- Free-running rear wheel of a 350 g indoor robot that steers with its front wheels. When the robot turns on the spot this wheel slides sideways, so it must grip little.
- 100,000 a year, for hard floors, carpet, dust and hair.
- Datum: end face of the axle boss, outward positive, mm.
- Axle: fixed steel pin, 3 across, greased. The underside of its head is at 17.45; the head is 5.6 across and 1.2 thick.
- The boss is 7.4 across. A web below it reaches 9 from the axis.
- The axle is 17.5 above the floor.
- The body's flank, from 15 to 17, has an arch of radius 13.5 about the axle, through which the wheel shows.
- Load: 24 N upward when a hand leans on the robot; about 140 rpm.

Low grip and a plain bearing on steel both point to acetal, so tread, hub and visible disc become one moulding without a tyre or bush.

The radius is 17.5 at the crown, which sits only 2 mm outside the boss. The pin then sees 24 × 2 = 48 N mm, or 18 MPa. The tread curves away on both sides, so the wheel slides on a crown and not on an edge.

The wheel is a shell, open inward. Its rim passes over the boss and the web, with an inside radius of 15.4 at the mouth. The tread's wall is 1.6 mm at the mouth and about 2.5 under the crown.

The bore is 3.2 at its tight end and runs for 17 mm, which keeps the wheel from wobbling. It has 0.25 mm of side play at each end. The pin's head sits in a recess 1.5 deep, flush with the disc. At 25.4 across, the disc clears the flank's arch by 0.8.

The part in CadQuery (millimetres):

```python
"""Rear wheel. The axle is z, outward positive; the end face of the axle boss, the brief's datum, is at z = 1."""

from math import radians, tan
import cadquery as cq

WALL = 2  # outer shells
THIN = 1.6  # inner pieces
DRAFT = 1.5  # degrees, outer walls
PIN_DRAFT = 0.6  # degrees, bosses, ribs and cored holes
PEG_PLAY = 0.2
WHEEL_R = 17.5
TRACK_X = 35
PIN_D = 3
PIN_HEAD_D = 5.6
PIN_HEAD_H = 1.2
PIN_BOSS_X = 36
DISC_R = 12.7
REAR_CAP, REAR_CAP_EDGE = 19.7, 18.5
REAR_TREAD = [(17, -2), (WHEEL_R, 3), (16.4, 10)]  # radius, length
REAR_SHOULDER, REAR_HUB_D, REAR_PLAY = 14.5, 6.4, 0.25
PIN_SEAT = REAR_CAP - PIN_HEAD_H - 0.3


def lean(height, angle=DRAFT):
    return abs(height) * tan(radians(angle))


(edge_r, edge), tread_mid, (side_r, side) = REAR_TREAD
hub_end = PIN_BOSS_X - TRACK_X + REAR_PLAY
bore, recess = (PIN_D + PEG_PLAY) / 2, PIN_HEAD_D / 2 + 0.3

wheel = (
    cq.Workplane("XZ")
    .moveTo(edge_r, edge)
    .threePointArc(tread_mid, (side_r, side))
    .lineTo(DISC_R, REAR_SHOULDER)
    .lineTo(DISC_R - 0.2, REAR_CAP_EDGE)
    .sagittaArc((recess + 0.1, REAR_CAP), -0.35)
    .lineTo(recess, PIN_SEAT)
    .lineTo(bore, PIN_SEAT)
    .lineTo(bore + lean(PIN_SEAT - hub_end, PIN_DRAFT), hub_end)
    .lineTo(REAR_HUB_D / 2, hub_end)
    .lineTo(REAR_HUB_D / 2 + 0.3, PIN_SEAT - THIN)
    .lineTo(DISC_R - WALL - 0.2, PIN_SEAT - THIN)
    .lineTo(DISC_R - WALL, REAR_SHOULDER - 0.8)
    .lineTo(side_r - WALL + 0.2, side - 0.8)
    .lineTo(edge_r - THIN, edge)
    .close()
    .revolve(360, (0, 0), (0, 1))
)

result = wheel
```
